A 30 kg wafer robot hangs in a machine's deck from this one piece. Datum: the robot's axis and the piece's underside; +y is the rear.

- Deck: 248 mm hole; three M6 on a 313.7 mm circle, at 90, 210 and 330 degrees, screwed from above.
- A 90 mm column slides and turns through the middle. Air is drawn down round it.
- The robot's spine stands against the underside: M8 threads at (±78.5, -37), and 6 mm dowels at (±45, -97) that stand out 8 mm.
- A corner block under the rear takes two M5 at (±15, 88), which reach in 8 mm.
- Two rubber buffers of 15 mm strike the underside at (±50, -51.5), with up to 1,080 N together.
- The top is wiped in a clean room: no screw head may stand out.
- The robot runs on 230 V mains: its screws must earth the plate to the spine.
- 200 a year.

The piece is a plate that must lie flat on the deck and square to the spine, so I mill it from 6061 and anodise it. The M5 threads and the floors of the M8 counterbores are masked and stay bare, so that the screws earth the plate.

At 330 mm across it overlaps the deck's hole by 41 mm all round and leaves metal outside the M6 counterbores. The thickness is 15 mm. This sinks an M8 head by 10 mm and keeps 5 mm under it, and it leaves blind depth for the 9 mm dowel holes and the M5 threads, so that neither breaks through the wiped top. The M6 heads sink 7 mm.

The bore is 95 mm, which gives the column an even 2.5 mm gap for the air. The underside stays plain where the buffers strike. The outer edges have 1 mm chamfers, and the bore and the upper hole edges are broken by 0.4 mm, since fitters handle the plate.

CAD program (CadQuery, mm):

```python
"""Flange."""

import math
import cadquery as cq

FLANGE_D, FLANGE_T, FLANGE_BORE, FLANGE_EDGE = 330, 15, 95, 1
DECK_PCD = 313.7  # three M6 into the machine's deck
BOSS = (78.5, -37)  # the two M8 that hold the flange on the spine's wings
SPINE_DOWEL = (45, -97)
STRIP_FACE = 98
CORNER_S = 20
CORNER_UP = 15
THREAD = {2: (0.4, 1.6, 2.4, 3.8, 1.5), 2.5: (0.45, 2.05, 2.9, 4.5, 2), 3: (0.5, 2.5, 3.4, 5.5, 2.5), 4: (0.7, 3.3, 4.5, 7, 3),
          5: (0.8, 4.2, 5.5, 8.5, 4), 6: (1, 5, 6.6, 10, 5), 8: (1.25, 6.8, 9, 13, 6)}
FIT = 0.02
EDGE_BREAK = 0.4


def both(x, *rest):
    """A place and its mirror image across the middle."""
    return [(-x, *rest), (x, *rest)]


def counterbore(m):
    """The clearance and counterbore diameters for a screw."""
    return THREAD[m][2], math.ceil(THREAD[m][3] * 2 + 1) / 2 + (m > 4) / 2


def inner(edge):
    """Whether a round edge belongs to a hole, not to the rim."""
    return edge.radius() < FLANGE_D / 4


CORNER_Y = STRIP_FACE - CORNER_S / 2
BOTTOM = cq.Workplane("XY")
TOP = cq.Workplane("XY", origin=(0, 0, FLANGE_T))

flange = (
    cq.Workplane("XY")
    .circle(FLANGE_D / 2)
    .extrude(FLANGE_T)
    .edges("%CIRCLE")
    .chamfer(FLANGE_EDGE)
    .copyWorkplane(TOP)
    .hole(FLANGE_BORE)
    .copyWorkplane(TOP)
    .polarArray(DECK_PCD / 2, 90, 360, 3)
    .cboreHole(*counterbore(6), 7)
)
flange = flange.faces("<Z").edges("%CIRCLE").filter(inner).chamfer(EDGE_BREAK)

flange = flange.copyWorkplane(TOP).pushPoints(both(*BOSS)).cboreHole(*counterbore(8), 10)
flange = flange.faces(">Z").edges("%CIRCLE").filter(inner).chamfer(EDGE_BREAK)

# dowels
flange = flange.copyWorkplane(BOTTOM).pushPoints(both(*SPINE_DOWEL)).circle((6 + FIT) / 2).cutBlind(9)

# corner block
pitch, drill = THREAD[5][:2]
for d, depth in ((5, 8 + 2 * pitch), (drill, 8 + 4 * pitch)):
    flange = flange.copyWorkplane(BOTTOM).pushPoints(both(CORNER_UP, CORNER_Y)).circle(d / 2).cutBlind(depth)

result = flange
```
